A push-button valve lets air into a cooler when suction holds the lid down, and this part carries it through the front wall. The wall is 58.5 mm thick, foam between LDPE skins, with a hole drilled 24 mm wide from outside and 22.5 mm through the inner skin. Taking the outer face as datum, a button 20 mm wide, with three notches 3 mm wide down its side to let the air past, reaches from 2 mm outside to 8 mm inside, and must stop after moving 3 mm inward. Behind it a coil spring 15.5 mm across pushes with 7 to 9 N and needs a floor 58.5 mm deep. A stem up to 4.6 mm thick passes on through to a head on the inside, which pulls an O-ring of 6 × 2 mm outward against this part; the ring's 6.2 mm hub reaches 0.5 mm into it when shut. Water must not reach the foam, and a hard thumb may push with 50 N. One per chest, 4,000 a year.

Both skins must be sealed to it, so it is injection moulded in LDPE and welded at each end: a 32 mm flange outside, and a tip that stands 2 mm out of the inner wall to give the inner weld something to hold. The outside tapers from 24 to 22.5 mm, which fits the stepped hole and serves as draft.

The bore is 20.4 mm where the button slides. At 11 mm deep it steps in by 1 mm, and the button lands there after its 3 mm; 50 N on roughly 40 mm² of contact is a little over 1 MPa. Below the step the bore narrows to 17.2 mm, which keeps the spring upright. All of it opens outward, so one long core forms it.

A 2 mm end wall is the spring's floor, and its plain inner face is the seat for the O-ring. Its 6.8 mm hole clears the hub and, with the valve open, leaves air a ring-shaped path round the stem.

The part in FreeCAD (millimetres):

```python
"""Valve housing."""

from math import radians, tan

import FreeCAD as App
import Part
from FreeCAD import Vector

DRAFT = 1
LEDGE = 342
RIM = 402
MOUTH_W = 315
WALL_Y = 215
VALVE_D = 24
VALVE_BORE = 20.4
VALVE_WALL = 2
SEAT_D = 6.8
STROKE = 3
FLANGE_D = 32
BUTTON_H = 10
VALVE_TIP = 22.5
PROUD = 2  # the housing stands out of the liner for its inner weld
SLOPE = tan(radians(DRAFT))
VALVE_L = WALL_Y - MOUTH_W / 2 + (RIM - LEDGE) * SLOPE + PROUD

r, tip, bore, w = VALVE_D / 2, VALVE_TIP / 2, VALVE_BORE / 2, VALVE_WALL
shoulder = w - BUTTON_H - STROKE

profile = [
    (SEAT_D / 2, -VALVE_L),
    (tip - 0.5, -VALVE_L),
    (tip, PROUD - VALVE_L),
    (r, 0),
    (FLANGE_D / 2, 0),
    (FLANGE_D / 2 - 0.1, w),
    (bore + 0.15, w),
    (bore, shoulder),
    (bore - 1, shoulder),
    (bore - 1.6, w - VALVE_L),
    (SEAT_D / 2, w - VALVE_L),
]

points = [Vector(x, 0, z) for x, z in profile]
face = Part.Face(Part.makePolygon(points + points[:1]))
housing = face.revolve(Vector(0, 0, 0), Vector(0, 0, 1), 360)

# rim of the hole on the spring's side; the O-ring's side stays sharp
rim = [
    e
    for e in housing.Edges
    if isinstance(e.Curve, Part.Circle)
    and abs(e.Curve.Radius - SEAT_D / 2) < 1e-4
    and abs(e.Curve.Center.z - (w - VALVE_L)) < 1e-4
]
result = housing.makeFillet(0.6, rim)

Part.show(result)
```
